A robot's wrist has a train of three spur gears running in grease, in an aluminium case open on one side. Close that side. The cover comes off for service, and dust must stay out.

Datum: the upper gear's axis, on the case's open face. The face is flat, 92 mm wide, and runs from 40 mm above to 152 mm below, with corner radii of 14 mm at the top and 40 mm at the bottom. The gear room is a slot 54 mm wide with round ends centred at 0 and −93. Beside it, four 11 mm screw pockets break the face at x ±35, y −66 and −112.

M4 threads, 10 mm deep, wait at (±37, 28), (±38, −40) and (±24, −138). Two 12 mm shafts, at 0 and −93, end 1 mm below the face.

Gear forces don't reach the cover; it sees only grease pumped in by hand with the outlet open. One per robot, 400 a year.

With shaft ends only 1 mm below the face, nothing may project inward, so the cover is a flat plate. It follows the case's whole outline, 92 × 192 mm with the same corner radii, and so closes the four screw pockets as well as the gear room.

Six 4.5 mm holes match the M4 threads. Their centres lie about 8 mm from the edge, which leaves a continuous land for liquid gasket.

The longest gap between neighbouring screws is 99 mm, and the plate must stay flat there to seal. I choose 3.04 mm DC01 sheet: at equal thickness it is three times as stiff as aluminium. It weighs 0.40 kg, about 0.26 kg more than aluminium would, a cost the wrist has to carry.

A flat outline with plain holes needs only laser cutting. Tumbling takes off the burrs that would hold the cover off its gasket, and paint protects the steel.

CAD program (CadQuery, mm):

```python
"""Gear cover."""

import cadquery as cq

CLEAR = {3: 3.4, 4: 4.5, 5: 5.5, 6: 6.6, 8: 9, 10: 11, 12: 13.5, 16: 17.5, 20: 22}
CASE = dict(w=92, top=40, low=-152, cover=3.04,
            cover_screws=[(s * x, z) for s in (-1, 1) for x, z in ((37, 28), (38, -40), (24, -138))])

cover = (
    cq.Workplane("XY")
    .center(0, (CASE["top"] + CASE["low"]) / 2)
    .rect(CASE["w"], CASE["top"] - CASE["low"])
    .extrude(CASE["cover"])
    .edges("|Z").edges("<Y").fillet(40)
    .edges("|Z").edges(">Y").fillet(14)
    .faces(">Z").workplane(origin=(0, 0, 0))
    .pushPoints(CASE["cover_screws"])
    .hole(CLEAR[4])
)

result = cover
```
